Small toy water cylinders need a retainer at the open end, so that the piston can't be pulled out while a child fills them.

Measured from the cylinder's mouth:
- The cylinder is 10 mm outside. A lug on top, 2.4 mm wide, runs from 1.5 to 4.1 mm behind the mouth and stands 6.3 mm from the axis.
- The piston rod is a cross of ribs, 5 mm wide and 5 mm high, and slides through the retainer.
- The part to be stopped is a guide disc of 7.45 mm diameter on that rod.
- The rod has a wide head and is already in the cylinder, so the retainer has to go on from the side.
- It is fitted and removed by hand, wet, without tools.

Volume: 200,000 a year.

Since the rod is already in place, a ring can't be threaded on. I make an open clip that is pushed on across the cylinder, with the lug in a window at its crown. The lug then takes the pull along the axis, and the jaws only have to keep the clip from lifting off.

The jaws grip the cylinder to about 2 mm past its middle and leave an opening of 9.2 mm, so each side springs by 0.4 mm. Acetal suits that repeated bending. The mouth flares below the jaws to guide the clip on.

A 1.5 mm lid closes the end. Its slot is 5.2 mm wide and open on the jaws' side, so it slips over the 5 mm rod. The guide disc overlaps the slot by 1.1 mm on each side and stops there.

Flat pads on both flanks reach 7.2 mm from the axis. The mould parts under the lid, and one slide forms the window.

The part in build123d (millimetres):

```python
"""Guide collar. Clips over the barrel's mouth from above; its window takes the barrel's lug. Z points out of the mouth."""

import math
from build123d import *

def oblong(x0, x1, y0, y1, *radius):
    return [(x0, y0, *radius), (x1, y0, *radius), (x1, y1, *radius), (x0, y1, *radius)]


DRAFT = 1
FIT_DRAFT = 0.6
PLAY = 0.2
BARREL_D = 10
LUG_W, LUG_FROM, LUG_L = 2.4, 1.5, 2.6
GUIDE_D, GUIDE_L, GUIDE_T, GUIDE_PAD_X = 12.6, 5.7, 1.5, 7.2
GUIDE_WINDOW = oblong(-LUG_W / 2 - 0.1, LUG_W / 2 + 0.1, LUG_FROM - 0.1, LUG_FROM + LUG_L + 0.1)
COLLAR_CLIP = 0.4
STEM_W = 5


def outline(corners, plane=Plane.XY):
    """A face through corners (x, y), of which those given as (x, y, radius) are rounded."""
    area = sum(a[0] * b[1] - a[1] * b[0] for a, b in zip(corners, [*corners[1:], corners[0]]))
    with BuildSketch(plane) as sketch:
        Polygon(*[corner[:2] for corner in corners][::1 if area > 0 else -1], align=None)
        for x, y, radius in (corner for corner in corners if len(corner) == 3):
            fillet(sketch.vertices().sort_by_distance((x, y, 0))[0], radius)
    return sketch.sketch


class Slab(BasePartObject):
    """An outline extruded from z0 to z1; its sides lean in by the draft."""

    def __init__(self, corners, z0, z1, lean=DRAFT, rotation=(0, 0, 0), mode=Mode.ADD):
        with BuildPart(mode=Mode.PRIVATE) as slab:
            extrude(outline(corners, Plane.XY.offset(z0)), amount=z1 - z0)
            if lean:
                sides = [face for face in slab.faces() if abs(face.normal_at().Z) < 0.5]
                draft(sides, Plane((0, 0, z0), z_dir=(0, 0, z1 - z0)), lean)
        super().__init__(slab.part, rotation=rotation, mode=mode)


class Turned(BasePartObject):
    """A profile (radius, z) revolved about Z."""

    def __init__(self, profile, rotation=(0, 0, 0), mode=Mode.ADD):
        with BuildPart(mode=Mode.PRIVATE) as turned:
            revolve(outline(profile, Plane.XZ), Axis.Z)
        super().__init__(turned.part, rotation=rotation, mode=mode)


class Post(Turned):
    """A round boss or hole from z0 to z1, which narrows by the draft."""

    def __init__(self, d, z0, z1, lean=DRAFT, rotation=(0, 0, 0), mode=Mode.ADD):
        super().__init__([(0, z0), (d / 2, z0), (d / 2 - abs(z1 - z0) * math.tan(math.radians(lean)), z1), (0, z1)], rotation, mode)


ALONG_Y = (-90, 0, 0)
SUB = Mode.SUBTRACT

gap, slot = BARREL_D / 2 - COLLAR_CLIP, (STEM_W + PLAY) / 2
with BuildPart() as collar:
    for end in (GUIDE_T, -GUIDE_L):
        Post(GUIDE_D + 0.2, 0, end)
    Slab(oblong(-GUIDE_PAD_X, GUIDE_PAD_X, -2.6, 2.6), 0, -GUIDE_L)
    for way in (1, -1):
        Slab(oblong(way * (GUIDE_D / 2 - 0.1), way * 9, -1.5, 1.5), -1.2, -GUIDE_L, -DRAFT, mode=SUB)
    Post(BARREL_D + 0.05, 0, -GUIDE_L, -FIT_DRAFT, mode=SUB)
    Slab([(gap, 0), (-gap, 0), (-gap, -2.6), (-gap - 2.5, -6), (-gap - 2.5, -8), (gap + 2.5, -8), (gap + 2.5, -6), (gap, -2.6)], 0, -GUIDE_L, -FIT_DRAFT, mode=SUB)
    Slab([(-slot, -8), (slot, -8), (slot, slot, 1.5), (-slot, slot, 1.5)], 0, GUIDE_T, 0, mode=SUB)
    Slab(GUIDE_WINDOW, BARREL_D / 2 - 0.5, GUIDE_D, -DRAFT, ALONG_Y, SUB)

result = collar.part
```
